- Base of a two-blade folding propeller. Datum: the motor's flat top face, on the shaft's axis.
- Motor: four M3 threads on a 20 mm circle at 45 degrees; a 12.98 mm centring head stands 2 mm proud.
- Hinge pins at x ±25: 6.03 mm shank, 9 mm head 1.2 mm high at the bottom.
- Round each pin: a disc spring, 16 x 8.2 mm, 0.8 mm high when loaded with 320 N; then a 0.5 mm shim, whose top lies at 5.8 mm.
- Blade roots: from 6.3 to 14.3 mm, 10.3 mm radius, widening to 26 mm at 14 mm from the pin. They fold both ways and must stop just past square.
- A PTFE washer, 17 mm across and 0.5 mm thick, lies under and over each root.
- A yoke at 14.8 mm ties the pins' tops.
- Load: 1.0 kN outward per pin here; each blade also lifts with 58 N about 0.2 m out; 3.4 N m of torque.
- Outdoors, wet; 30,000 a year.

The pull never stops in flight and a broken hub loses the aircraft, so the hub is forged in 6061, aged to T6, milled and anodised. The plate is 5.4 mm thick and 69.4 mm long. Lift's 12 N m, taken between hub and yoke, adds up to 0.9 kN per pin. The pin's hole grips over 3.8 mm: 1,900 / (6 x 3.8) = 83 MPa.

Each disc spring lies in a 16.4 mm recess with its floor at 4.5 mm, which sets the loaded height of 0.8 mm. An 8 mm boss inside it centres the spring.

Two upright posts at x ±11.6, 3.6 mm thick, stop the blades. Their outer faces stay 1.3 mm clear of the round roots, and only the widening part of a folded blade meets them. They end at 14.3 mm, 0.5 mm below the yoke. Their broad faces and the middle boss meet the plate in a 1.5 mm radius: in sharp corners, forging can fold the metal and a crack can start. Beyond the posts' ends lies only 0.6 mm of plate, too little for that radius, so the ends run out to its edge on a bevel. The boss stands only 1.6 mm above the plate and its top edge has a 1 mm radius; on an upright flank the two radii would need 2.5 mm of height, so the flank leans out by 1 mm.

Underneath, a 13 mm recess centres the hub. The screw heads sink in 6 mm counterbores.

The part in build123d (millimetres):

```python
"""Hub body."""

from math import cos, radians, sin
from build123d import *

LOW = (Align.CENTER, Align.CENTER, Align.MIN)
SIDES = (-1, 1)
LEAD_IN = 0.3
FOOT_PCD = 30
COVER_PCD = 28
SHAFT_HEAD_D, SHAFT_HEAD_H = 13, 2
CAP_TOP = 63
FORGE_OUT = 3
HUB_PCD = 20
PIVOT_X, HUB_HALF, HUB_BULGE, HUB_H, HUB_SEAT_H = 25, 9.7, (8.4, 11.4), 5.4, 5.8
HUB_SCREW_SEAT, HUB_HOLE, HUB_COUNTERBORE, HUB_BOSS_D, HUB_BOSS_H, HUB_BORE = 2.6, 3.2, 6, 11.5, 7, 8
STOP_X, STOP_T, STOP_FOOT, STOP_TIP = 11.6, 3.6, 8.8, 3.6
HUB_FOOT_R = 1.5  # where the posts and the boss stand on the plate, so that the forging doesn't fold
WASHER_T = 0.5
ROOT_T = 8
PIN_D = 6
PIN_HEAD_D = 9
PIN_HEAD_H = 1.2
ROOT_Z = CAP_TOP + HUB_SEAT_H + WASHER_T + ROOT_T / 2
YOKE_Z = ROOT_Z + ROOT_T / 2 + WASHER_T
STOP_GAP = 0.5
DISC_FITTED = 0.8
SHIM_T = 0.5
DISC_FLOOR, DISC_ROOM_D, DISC_BOSS_D, DISC_BOSS_H = HUB_SEAT_H - SHIM_T - DISC_FITTED, 16.4, 8, 5.1


def polar(r, angle):
    return r * cos(radians(angle)), r * sin(radians(angle))


def ring_of(pcd, count, first):
    return [polar(pcd / 2, first + k * 360 / count) for k in range(count)]


FOOT_SCREWS, COVER_SCREWS, HUB_SCREWS = (ring_of(pcd, 4, 45) for pcd in (FOOT_PCD, COVER_PCD, HUB_PCD))
PIVOTS = [(side * PIVOT_X, 0) for side in SIDES]


def up(z):
    return Plane.XY.offset(z)


def down(z):
    """A sketch plane at height z that faces down and keeps y."""
    return Plane((0, 0, z), x_dir=(-1, 0, 0), z_dir=(0, 0, -1))


def at(points, z):
    return [(x, y, z) for x, y in points]


def turned(profile):
    """The solid of revolution of an (r, z) outline."""
    with BuildPart() as part:
        with BuildSketch(Plane.XZ):
            Polygon(*profile, align=None)
        revolve(axis=Axis.Z)
    return part.part


def drafted(sketch, plane, height, angle):
    """The sketch raised from the plane, narrowing by the draft angle."""
    with BuildPart() as part:
        with BuildSketch(plane):
            add(sketch)
        extrude(amount=height, taper=angle)
    return part.part


STOP_H = YOKE_Z - STOP_GAP - CAP_TOP


def hub_forging(stock=0):
    """The hub body as forged, with that stock on the faces that are milled."""
    x, y = HUB_BULGE
    with BuildSketch() as outline:
        SlotCenterToCenter(2 * PIVOT_X, 2 * HUB_HALF)
        with PolarLocations(0, 2):
            Polygon((-x - 2, HUB_HALF - 0.5), (x + 2, HUB_HALF - 0.5), (x, y), (-x, y), align=None)
        fillet([v for v in outline.vertices() if abs(v.X) < x + 2], 1.5)
    with BuildPart() as stop:
        with BuildSketch(Plane.YZ.offset(STOP_X)):  # the ends run out on a bevel to the plate's edge
            Polygon((-STOP_FOOT - 0.6, HUB_H), (STOP_FOOT + 0.6, HUB_H), (STOP_FOOT - 0.4, HUB_H + 0.7), (STOP_TIP, STOP_H), (STOP_TIP - 0.2, STOP_H + 1),
                    (0.2 - STOP_TIP, STOP_H + 1), (-STOP_TIP, STOP_H), (0.4 - STOP_FOOT, HUB_H + 0.7), align=None)
        extrude(amount=STOP_T, both=True)
        with BuildSketch(Plane.XZ) as section:  # the radii start 0.01 under the plate's top, so that they cut it cleanly
            with Locations((STOP_X, HUB_H - 0.01)):
                Trapezoid(STOP_T, STOP_H + stock - HUB_H + 0.01, 90 - FORGE_OUT, align=(Align.CENTER, Align.MIN))
                Rectangle(4 * STOP_T, 1, align=(Align.CENTER, Align.MAX))
            fillet([v for v in section.vertices() if abs(v.Y - HUB_H) < 0.1 and abs(v.X - STOP_X) < STOP_T], HUB_FOOT_R)
        extrude(amount=2 * HUB_HALF, both=True, mode=Mode.INTERSECT)
    with BuildPart() as hub:
        extrude(outline.sketch, amount=HUB_H, taper=FORGE_OUT)
        if stock:
            add(drafted(outline.sketch, down(0), stock, FORGE_OUT))
        with Locations((0, 0, HUB_H)):
            Cone(HUB_BOSS_D / 2 + 1, HUB_BOSS_D / 2, HUB_BOSS_H - HUB_H, align=LOW)  # its flank leans, to hold both radii
        fillet(hub.edges().group_by(Axis.Z)[-1], 1)
        fillet(hub.edges().sort_by(SortBy.LENGTH)[-1:], HUB_FOOT_R)  # the boss's foot is the longest edge
        with PolarLocations(0, 2):
            add(stop.part)
    return hub.part


with BuildPart() as hub:
    add(hub_forging())
    r = SHAFT_HEAD_D / 2
    add(turned([(0, 0), (r + LEAD_IN, 0), (r, LEAD_IN), (r, SHAFT_HEAD_H + 0.3), (0, SHAFT_HEAD_H + 0.3)]), mode=Mode.SUBTRACT)
    Cylinder(HUB_BORE / 2, HUB_BOSS_H, align=LOW, mode=Mode.SUBTRACT)
    with Locations(*PIVOTS):  # room for the disc spring, round a boss that centres it
        add(turned([(0, DISC_BOSS_H), (DISC_BOSS_D / 2, DISC_BOSS_H), (DISC_BOSS_D / 2, DISC_FLOOR), (DISC_ROOM_D / 2, DISC_FLOOR), (DISC_ROOM_D / 2, HUB_SEAT_H), (0, HUB_SEAT_H)]), mode=Mode.SUBTRACT)
    with Locations(*HUB_SCREWS):
        Cylinder(HUB_HOLE / 2, HUB_H, align=LOW, mode=Mode.SUBTRACT)
    with Locations(*at(HUB_SCREWS, HUB_SCREW_SEAT)):
        Cylinder(HUB_COUNTERBORE / 2, STOP_H, align=LOW, mode=Mode.SUBTRACT)
    with Locations(*PIVOTS):
        Cylinder(PIN_D / 2, HUB_SEAT_H, align=LOW, mode=Mode.SUBTRACT)
        Cylinder(PIN_HEAD_D / 2 + 0.25, PIN_HEAD_H + 0.1, align=LOW, mode=Mode.SUBTRACT)

result = hub.part
```
